Each of the two contactors in our transfer switch needs a carrier that moves its four poles together: 6,000 a year. Dimensions are in mm from the centre of the armature's back, x across the poles, z outward.

The armature has lengthwise dovetail slots at x ±19.5, 2.5 wide at the mouth and 3.9 at 2 deep. Housing shafts at x ±6.5 and ±19.5 are 10 wide, with guides 10.4 apart lengthwise and stop ribs between them at z 3. Travel is 5 inward. Copper bridges seat at z 26.5: 1.5 thick, 6.6 wide, neck 5 × 11. Each lifts 1.5 against a spring 4.8 × 8.5, 11.7 N closed. A cap lies on z 43.

An identical carrier stands 57 away, on either side. The interlock between them is 10.9 long and spans z 6.5 to 10.5, its ends sloping back at 35° to the stroke. Arcs burn nearby.

One piece must press four bridges home, insulate them from each other and work with the interlock. I mould it in flame-retardant glass-filled nylon. Every opening runs lengthwise, so the mould parts through their middle and needs no slides.

A 3 mm foot meets the stop ribs. Its four posts are 9.4 × 10 mm, leaving 0.3 mm a side across and 0.2 mm lengthwise. Each window is 7 mm wide at the spring end, so the 6.6 mm bridge passes through. It narrows to 5.4 mm at the seat, where the bridge's shoulders keep it from sliding out. A peg centres the spring. Further openings keep most webs near 2 mm.

Two dovetails, 0.08 mm oversize, pull against the contact springs: 4 × 11.7 / (2 × 2.58 × 10) = 0.9 MPa.

At 48.4 mm wide, the carriers stand 8.6 mm apart, so the 10.9 mm interlock always sits in a notch. Both flanks have one, 2.6 mm deep with a 35° edge, because the neighbour may be on either side.

The part in CadQuery (millimetres):

```python
"""Carrier. Each post has a window, wide at the spring's end to let the bridge in; either flank has a notch for the interlock."""

import math

import cadquery as cq

WALL = 2.5
DRAFT = 0.5
POLE_PITCH = 13
POLES = [POLE_PITCH * (i - 1.5) for i in range(4)]  # N N L L, all normally open, 25 A each
STROKE, WIPE = 5, 1.5
LEG = 7
CORE_LEG = 11
ARMATURE_LEG = 20
BOBBIN_H = 22
BOBBIN_Z = WALL + LEG
BASE_H = BOBBIN_Z + BOBBIN_H
RETURN_L = CORE_LEG + STROKE + ARMATURE_LEG - BOBBIN_H
CARRIER_Z, CARRIER_FOOT = BASE_H + RETURN_L + LEG, 3
POST_W = 9.4
POST_L = 10
CARRIER_W = 3 * POLE_PITCH + POST_W
BENCH_Z = 71.5
K_H = 95.5
FIXED_T = 2
BRIDGE_T = 1.5
TIP_T = 1
BRIDGE_W, BRIDGE_NECK, CONTACT_SPRING_L = 6.6, 5, 8.5
TERMINAL_Z = BENCH_Z + FIXED_T
BRIDGE_Z = TERMINAL_Z + 2 * TIP_T + STROKE - WIPE
SLIDER_Z = 59
SLIDER_H = 4
SLIDER_LAND = 0.6
SLIDER_PLAY = 0.3
THROW, RAMP = 2.3, 2.4  # the ramps lie at 35 degrees to the stroke


def both_sides(points):
    """The right half of an outline, followed by its mirror image."""
    return [*points, *[(-x, y) for x, y in reversed(points)]]


def rectangle(width, height):
    """The corners of a centred rectangle."""
    return both_sides([(width / 2, -height / 2), (width / 2, height / 2)])


def drafted(points, draft):
    """An outline drawn from the middle plane to the front; it narrows if the draft is positive."""
    middle = cq.Wire.makePolygon([cq.Vector(x, 0, z) for x, z in points], close=True)
    front = middle.offset2D(-POST_L / 2 * math.tan(math.radians(draft)), "intersection")[0]
    return cq.Solid.makeLoft([middle, front.translate(cq.Vector(0, -POST_L / 2, 0))])


seat, window, notch = BRIDGE_Z - CARRIER_Z, BRIDGE_T + CONTACT_SPRING_L, SLIDER_Z - CARRIER_Z
narrow, wide = BRIDGE_NECK / 2 + 0.2, BRIDGE_W / 2 + 0.2
roof, back = SLIDER_H - (SLIDER_H - SLIDER_LAND) / 4, -THROW - SLIDER_PLAY
corners = [(0, SLIDER_H), (-RAMP / 4, roof), (back, roof), (back, -SLIDER_PLAY), (0, -SLIDER_PLAY)]
neck, top = 2.58, K_H - CARRIER_Z
inner, outer = POLES[2:]

profile = both_sides(
    [
        # dovetail
        (outer - neck / 2, 0),
        (outer - neck / 2 - 0.7, -2),
        (outer + neck / 2 + 0.7, -2),
        (outer + neck / 2, 0),
        # flank with its notch
        (CARRIER_W / 2, 0),
        *[(CARRIER_W / 2 + x, notch + z) for x, z in reversed(corners)],
        # posts
        (CARRIER_W / 2, top),
        (outer - POST_W / 2, top),
        (outer - POST_W / 2, CARRIER_FOOT),
        (inner + POST_W / 2, CARRIER_FOOT),
        (inner + POST_W / 2, top),
        (inner - POST_W / 2, top),
        (inner - POST_W / 2, CARRIER_FOOT),
    ]
)

# openings: x, z, outline
openings = []
for x in POLES:
    openings.append((x, seat, both_sides([(narrow, 0), (narrow, 4), (wide, 4), (wide, window)])))
    for z in (-10, -4):
        openings.append((x, seat + z, rectangle(2 * narrow, 4)))
    openings.append((x, seat + window + 3.2, rectangle(2 * narrow, 2.4)))
for apart, width in ((POLE_PITCH, 2 * narrow), (3 * POLE_PITCH + back, 2 * narrow + back)):
    for side in (-1, 1):
        openings.append((side * apart / 2, notch + 1, rectangle(width, 10)))

carrier = cq.Workplane(obj=drafted(profile, DRAFT))
for x, z, points in openings:
    carrier = carrier.cut(cq.Workplane(obj=drafted([(x + px, z + pz) for px, pz in points], -DRAFT)))
carrier = carrier.mirror("XZ", union=True)
for x in POLES:
    cone = cq.Solid.makeCone(1.2, 2, 2, pnt=cq.Vector(x, 0, seat + window - 1))
    carrier = carrier.union(cq.Workplane(obj=cone))

result = carrier
```
